- Keeps water out of the upper end of a drone's tubular arm, where the arm enters an open motor pod.
- Fits the tube's plain 35 mm bore, just inside its end.
- Three round leads pass through. From the tube's axis, in mm: two of 4.5 mm diameter at (−5, −5) and (5, −5), and one of 3 mm at (0, 6).
- The leads are threaded through before their plugs go on.
- No load beyond vibration and a light pull from the leads.
- Rain, chemical mist and wash water, in tropical heat.
- It must go in and out by hand, with no sealant.
- 360 a year.

A flat disc is enough, because the tube's bore is plain and there is no pressure to hold. It is laser-cut from 4 mm EPDM sheet, which stands up to water and weather and needs no mould.

The disc is 36 mm across for a 35 mm bore, so it is squeezed by 0.5 mm all round and holds itself in place. Each lead hole is 0.1 mm under its lead: 4.4 mm for the two power leads and 2.9 mm for the signal lead. The holes have no slits, which would leave a path for water; this is possible because the leads are threaded before they get their plugs.

The part in CadQuery (millimetres):

```python
"""Arm bung. Keeps rain and spray out of the arm's upper end."""

import cadquery as cq

BUNG_T, BUNG_D = 4, 36

ARM_WAYS = [((-5, -5), 4.5), ((5, -5), 4.5), ((0, 6), 3)]  # place and size of the leads in an arm: plus, minus and the throttle's pair

part = cq.Workplane("XY").circle(BUNG_D / 2).extrude(BUNG_T)
for point, d in ARM_WAYS:
    part = part.cut(cq.Workplane("XY").moveTo(*point).circle((d - 0.1) / 2).extrude(BUNG_T))

result = part
```
